The battery hatch of a small aircraft is held by a thumb screw at its rear. This part holds its front edge down, and must let the hatch go without tools.

- Place: on the centre line of the fuselage's back, 69 mm behind the nose. The curved skin rises 16 degrees toward the rear there.
- Datum: that point on the skin; x along the skin toward the rear.
- Fixing: one 2.2 mm tapping screw at x -4, square to the skin, head 4.2 mm across.
- Hatch: flush with the skin, notched round the part. The notch ends at x 8, so the hatch can only be held behind that.
- Motion: the crew lifts the hatch's rear end, then draws it backward.
- It stands in the airflow, so it should be low and free of sharp edges.
- 300 a year, outdoors.

A small clip whose underside must match a curved nose is simplest to print, so it is black PA12 from the powder printer.

It is a 21 x 9 mm tongue with 4 mm corner radii. It stands 2.2 mm above the skin, and its top edge is chamfered 0.7 mm for the airflow. The underside is cut to the fuselage's own curve, so one screw seats it without rocking.

The free end reaches to x 10.5 and covers the hatch by only 2.5 mm. That is enough to hold the edge down, and short enough to draw the hatch clear. The last 2.5 mm of the underside slope upward. Without this slope the hatch would jam as soon as its rear end is lifted. With the chamfer above, 0.8 mm of nylon remains at the tip's edge, and 1.7 mm where the chamfer begins.

The screw passes a 2.4 mm hole. Its head sits in a 4.6 mm counterbore, on a seat 1.2 mm above the skin. The counterbore is 1 mm deep and the domed head 1.8 mm high, so the head stands 0.8 mm out of the tongue, 3 mm above the skin.

The part in CadQuery (millimetres):

```python
"""Nose tab. Its underside rises toward its free end, so that the cover can tilt as it is drawn out.

Built where it lies on the aircraft: x aft from the nose, y toward the right wing, z up from the thrust line.
The brief's datum, with x along the skin, is the frame called place.
"""

import math
import cadquery as cq

SIDES = -1, 1
HULL = [
    (0, 0, 6, 6, 6, 2, 2),
    (6, 18, -15, 24, 5, 2, 2),
    (24, 35, -40, 37, 3, 2.1, 2.1),
    (55, 50, -67, 49, 2, 2.2, 2.2),
    (105, 62, -84, 62, 3, 2.4, 2.6),
    (160, 67, -86, 70, 6, 2.5, 2.9),
    (240, 68, -86, 75, 10, 2.7, 3),
    (340, 68, -86, 72, 10, 3, 3),
    (420, 66, -86, 68, 8, 3, 3),
    (475, 63, -84, 65, 6, 2.9, 2.8),
    (526, 57, -72, 60, 4, 2.7, 2.6),
    (590, 49, -51, 54, 3, 2.4, 2.3),
    (680, 43, -41, 48, 3, 2.2, 2.1),
    (800, 40, -38, 43, 2, 2.1, 2),
    (920, 38, -36, 40, 2, 2, 2),
    (1020, 33, -32, 35, 1, 2, 2),
    (1065, 29, -29, 29, 0, 2, 2),
    (1100, 23, -23, 23, 0, 2, 2),
]
HULL_END = HULL[-1][0]
DRAFT = math.tan(math.radians(2))  # the shells part on the centre plane
HATCH_TABS = {"nose": 69, "deck": 457, "tail": 892}  # x of the black tabs that hold each cover's front edge
TAB_SCREW, TAB_SEAT = -4, 1.2  # each tab's screw: its place along the tab and its seat over the skin
TAB_LENGTH = 21


def hull_row(x):
    """The fuselage row at x, on curves that pass through HULL without overshoot and round off at the nose."""
    knots, u = [math.sqrt(r[0]) for r in HULL], math.sqrt(min(max(x, 0), HULL_END))
    k = min(sum(u >= v for v in knots), len(knots) - 1) - 1
    h = knots[k + 1] - knots[k]
    t = (u - knots[k]) / h

    def slope(j, i):
        p, q = ((HULL[m + 1][i] - HULL[m][i]) / (knots[m + 1] - knots[m]) for m in (max(j - 1, 0), min(j, len(HULL) - 2)))
        return 2 * p * q / (p + q) if p * q > 0 else 0

    return [(1 + 2 * t) * (1 - t) ** 2 * HULL[k][i] + t * (1 - t) ** 2 * h * slope(k, i)
            + t * t * (3 - 2 * t) * HULL[k + 1][i] + t * t * (t - 1) * h * slope(k + 1, i) for i in range(1, 7)]


def hull_at(x, inset=0):
    """The same row, a wall's thickness inside the skin (outside it, if negative)."""
    near = [(hull_row(x + inset * math.sin(a)), inset * math.cos(a)) for a in (math.radians(d) for d in range(-90, 91, 5))]
    least, most = (min, max) if inset >= 0 else (max, min)
    return (least(r[0] - d for r, d in near), most(r[1] + d for r, d in near), least(r[2] - d for r, d in near), *hull_row(x)[3:])


def hull_z(x, y, way=1, inset=0):
    """Height of the back (way 1) or of the belly (way -1) at a point of the plan."""
    half, bottom, top, mid, above, below = hull_at(x, inset)
    high, n = (top - mid, above) if way > 0 else (mid - bottom, below)
    return mid + way * (high - DRAFT * abs(y)) * max(1 - (abs(y) / half) ** n, 0) ** (1 / n)


def hull_curve(x, inset, side):
    """One side of the section at x, from crown to belly."""
    half, bottom, top, mid, above, below = hull_at(x, inset)
    points = []
    for k in range(17):
        s, c = math.sin(k * math.pi / 16) * (0 < k < 16), math.cos(k * math.pi / 16)
        high, n = (top - mid, above) if c > 0 else (mid - bottom, below)
        r = (s ** n + abs(c) ** n) ** (-1 / n)
        points.append(cq.Vector(x, side * half * r * s, mid + (high - DRAFT * half * r * s) * r * c))
    leads = [cq.Vector(0, way * side, -DRAFT) * (half * math.pi / 16) for way in (1, -1)]
    return cq.Edge.makeSpline(points, tangents=leads, parameters=list(range(17)), scale=False)


def hull_stations(inset):
    return [inset + d for d in (0.1, 1, 3, 7, 13, 22, 34, 50, 70)] + list(range(95, 700, 30)) + list(range(735, 1020, 40)) + [1045, 1075, HULL_END]


def hull(inset=0):
    """The fuselage as one solid, or the room inside a wall of that thickness."""
    return cq.Solid.makeLoft([cq.Wire.assembleEdges([hull_curve(x, inset, side) for side in SIDES]) for x in hull_stations(inset)])


def on_back(x, y=0):
    """A seat on the fuselage's back, square to it."""
    rake = math.degrees(math.atan((hull_z(x - 2, y) - hull_z(x + 2, y)) / 4))
    return cq.Location((x, y, hull_z(x, y)), (0, rake, 0))


which = "nose"

place = on_back(HATCH_TABS[which])
underside = (
    cq.Workplane("XZ")
    .polyline([(TAB_LENGTH / 2 - 6, -1), (TAB_LENGTH / 2 + 1, 1), (TAB_LENGTH / 2 + 1, -3), (TAB_LENGTH / 2 - 6, -3)])
    .close()
    .extrude(6, both=True)
)
tab = (
    cq.Workplane("XY", origin=(0, 0, -3))
    .box(TAB_LENGTH, 9, 3 + 2.2, centered=(True, True, False))
    .edges("|Z")
    .fillet(4)
    .faces(">Z")
    .chamfer(0.7)
    .faces(">Z")
    .workplane(origin=(TAB_SCREW, 0, 0))
    .cboreHole(2.4, 4.6, 2.2 - TAB_SEAT)
    .cut(underside)
)

result = cq.Workplane(obj=tab.val().moved(place)).cut(cq.Workplane(obj=hull(-0.02)))
```
